- A steel disc with magnets swings 60° by a hand lever, in the base of a probe positioner. This part centres the disc on its fixed pivot.
- Datum: floor of a recess in the disc's top, 11 mm across and 3 mm deep.
- Below the floor the disc has a 7 mm bore, 2.25 mm long; a thrust bearing lies directly under it and must not be touched.
- The pivot is a steel shoulder, 4.96 mm across. The underside of its 10 mm head stands 1.2 mm above the floor and must stay clear in use.
- The thrust bearing takes the magnets' pull. Side load: up to 90 N, when the lever is shoved against its stop.
- Greased, a few swings a day, clean room.
- 400 a year.

Only side load arrives here, at slow speed and with grease, so a plain bush of phosphor bronze is enough. It is turned, with bore, seat and shoulder in one chucking to keep them true to each other.

The 5 mm bore gives 0.04 mm of play on the shoulder. With about 2.7 mm of bore bearing, 90 N makes 90/(5 × 2.7) = 7 MPa.

The body is 2 mm long, so it ends 0.25 mm short of the thrust bearing. A 10 mm flange, 1 mm thick, rests on the recess floor, sets the depth, and leaves 0.2 mm under the pivot's head.

The wall is only 1 mm, and a press fit would close the bore. The body is therefore 6.94 mm across and is bonded into the 7 mm hole. Chamfers of 0.3 mm lead it into the disc and the pivot into it.

CAD program (OpenSCAD, mm):

```openscad
// Pivot bush.

$fn = 96;

LEAD_IN = 0.3;
BOND = 0.06;  // play of a bonded seat, on its diameter
PIVOT_D = 5;
PIVOT_BUSH_D = 7;
PIVOT_BUSH_L = 2;
PIVOT_BUSH_FLANGE_D = 10;
PIVOT_BUSH_FLANGE_H = 1;

// it only centres the rotor; its flange lies clear under the pivot screw's head
module bush() {
    bore_r = PIVOT_D / 2;
    seat_r = (PIVOT_BUSH_D - BOND) / 2;
    flange_r = PIVOT_BUSH_FLANGE_D / 2;

    rotate_extrude()
        polygon([
            [bore_r, -PIVOT_BUSH_L],
            [seat_r - LEAD_IN, -PIVOT_BUSH_L],
            [seat_r, -PIVOT_BUSH_L + LEAD_IN],
            [seat_r, 0],
            [flange_r, 0],
            [flange_r, PIVOT_BUSH_FLANGE_H],
            [bore_r + LEAD_IN, PIVOT_BUSH_FLANGE_H],
            [bore_r, PIVOT_BUSH_FLANGE_H - LEAD_IN]
        ]);
}

bush();
```
